We need the tube that forms a servo motor's frame, holds its stator and sheds its heat. Measure from the front face, z to the rear.
- Stator: steel stack 100.17 mm across, z 49.5 to 124.5, fitted from the rear. A tab 5 mm wide reaches 50.9 mm radius at the bottom. The fit must grip at 100 °C. Resin fills the space round the winding from z 37.5 to 140.6, and should lock the stack endwise.
- End pieces seat at z 0 and 149.5. Their spigots are 103.96 mm across, 11.3 mm long in front and 7 mm behind, each with an O-ring 3.6 mm from its face.
- M5 screws enter 11 mm in front at (±51.5, ±30.5) and (±30.5, ±51.5), and 12.5 mm behind at (±51.5, 30.5) and (±30.5, -51.5).
- M8 mounting bolts with 13 mm heads lie on a 130 mm circle at 45°; a key reaches them from behind.

Peak torque is 25.6 N m. Stay within 125 mm square. 3,000 a year.

The section is the same from end to end, so I extrude it in 6063-T6, saw it and bore it. The alloy conducts heat well and is light.

A channel at each corner leaves over 10 mm round each bolt's axis for head and key. Ribs beside the channels carry the M5 threads, tapped 14 mm deep, with 2.5 mm to the nearest outer face.

The stator's bore is 100 mm. The 0.17 mm of interference loses 100 x 11e-6 x 80 = 0.09 mm at 100 °C, so 0.08 mm still grips. Ahead of the stack the bore is 98 mm, which leaves a 1 mm shoulder as a stop. A 7 mm keyway to 51.5 mm radius takes the tab if the fit slackens.

The 104 mm spigot bores cut past that keyway, so the O-rings bear on a full circle. A groove 3 mm wide and 1 mm deep behind the stack fills with resin and locks it endwise. At the corner channels the wall is 4.4 mm over the stator.

The part in CadQuery (millimetres):

```python
"""Housing. z = 0 is its front face, and Y is up.

STACK_AT and ANCHOR_AT count from the motor's mounting face, which lies FLANGE_T ahead of z = 0.
"""

import math
import cadquery as cq

FRAME = 113
HALF = FRAME / 2
FLANGE_T = 12.5
TIE_OUT, TIE_SIDE = 51.5, 30.5  # a tie screw: out from the axis, and along the side
TAP_DRILL = {3: 2.5, 4: 3.3, 5: 4.2}
DRILL_PAST = 2.5  # full drill diameter beyond each thread
HOUSING_L = 149.5
RIB_OUT, RIB_IN, GROOVE_AT, GROOVE_DEPTH, PANEL, CHANNEL_FLAT = 35.5, 25.5, 20.5, 4.5, 12.5, 6
EXTRUDED_BORE, FRONT_BORE, BORE, BORE_LEAD = 96, 98, 100, (0.7, 1.5)  # bored from end to end
KEYWAY_W, KEYWAY_FLOOR = 7, 51.5  # extruded, for the laminations' tabs
REGISTER_D, FRONT_REGISTER_L, REAR_REGISTER_L = 104, 13, 16  # bored past the keyway, so that the O-rings bear all round
ANCHOR_AT, ANCHOR_W, ANCHOR_DEPTH, ANCHOR_LEAD = 139.5, 3, 1, 0.4  # a groove behind the stack, in which the potting locks the stator endwise
TIE_THREAD = 14
REAR_TIES = [(-TIE_OUT, TIE_SIDE), (-TIE_SIDE, -TIE_OUT), (TIE_SIDE, -TIE_OUT), (TIE_OUT, TIE_SIDE)]
STACK_AT = 62


def polar(r, angle):
    return r * math.cos(math.radians(angle)), r * math.sin(math.radians(angle))


def turned(x, y, angle):
    c, s = polar(1, angle)
    return x * c - y * s, x * s + y * c


def slope(length, angle):
    return length * math.tan(math.radians(angle))


def four_sides(eighth):
    side = [(x, -y, r) for x, y, r in reversed(eighth)] + eighth
    return [(*turned(x, y, a), r) for a in range(0, 360, 90) for x, y, r in side]


FRONT_TIES = [p[:2] for p in four_sides([(TIE_OUT, TIE_SIDE, 0)])]
CHANNEL = [(HALF, RIB_OUT, 1.2), (RIB_OUT + CHANNEL_FLAT, RIB_OUT, 5)]
GROOVE = [(HALF, PANEL, 3), (HALF - GROOVE_DEPTH, GROOVE_AT, 1.5), (HALF, RIB_IN, 1.5)]


def outline(corners):
    """A polygon through corners (x, y, radius)."""
    wire = cq.Wire.makePolygon([cq.Vector(x, y, 0) for x, y, _ in corners], close=True)
    for r in sorted({c[2] for c in corners} - {0}):
        spots = [c[:2] for c in corners if c[2] == r]
        wire = wire.fillet2D(r, [v for v in wire.Vertices() if any(math.dist((v.X, v.Y), p) < 1e-4 for p in spots)])
    return wire


def revolved(corners):
    """A half section (radius, z), revolved about Z."""
    return cq.Workplane("XZ").polyline(corners).close().revolve(360, (0, 0), (0, 1))


def tapped_hole(size, depth):
    """A blind thread down from z = 0, with its tap drill's end and point."""
    r, floor = TAP_DRILL[size] / 2, -depth - DRILL_PAST
    return revolved([(0, 0), (size / 2, 0), (size / 2, -depth), (r, -depth), (r, floor), (0, floor - slope(r, 20))])


def housing_void():
    return (
        cq.Workplane("XY")
        .circle(EXTRUDED_BORE / 2)
        .extrude(HOUSING_L)
        .union(cq.Workplane("XY").center(0, -KEYWAY_FLOOR / 2).rect(KEYWAY_W, KEYWAY_FLOOR).extrude(HOUSING_L))
        .edges("|Z")
        .filter(lambda e: abs(e.Center().x) < KEYWAY_W)
        .fillet(1)
    )


def make_housing():
    r, register, seat, mouth = BORE / 2, REGISTER_D / 2, STACK_AT - FLANGE_T, HOUSING_L - REAR_REGISTER_L
    (wide, deep), anchor = BORE_LEAD, ANCHOR_AT - FLANGE_T
    bore = revolved([(0, 0), (register + wide, 0), (register, deep), (register, FRONT_REGISTER_L), (FRONT_BORE / 2, FRONT_REGISTER_L),
                     (FRONT_BORE / 2, seat), (r, seat), (r, anchor - deep), (r + ANCHOR_LEAD, anchor), (r + ANCHOR_DEPTH, anchor),
                     (r + ANCHOR_DEPTH, anchor + ANCHOR_W), (r, anchor + ANCHOR_W),
                     (r, mouth - deep), (r + wide, mouth), (register, mouth), (register, HOUSING_L - deep),
                     (register + wide, HOUSING_L), (0, HOUSING_L)])
    rear_hole = tapped_hole(5, TIE_THREAD)
    front_hole = rear_hole.rotate((0, 0, 0), (1, 0, 0), 180)
    front_holes = cq.Workplane("XY").pushPoints(FRONT_TIES).eachpoint(lambda loc: front_hole.val().moved(loc))
    rear_holes = (
        cq.Workplane("XY", origin=(0, 0, HOUSING_L))
        .pushPoints(REAR_TIES)
        .eachpoint(lambda loc: rear_hole.val().moved(loc))
    )
    return (
        cq.Workplane("XY")
        .add(outline(four_sides(GROOVE + CHANNEL)))
        .toPending()
        .extrude(HOUSING_L)
        .cut(housing_void())
        .cut(bore)
        .cut(front_holes)
        .cut(rear_holes)
    )


result = make_housing()
```
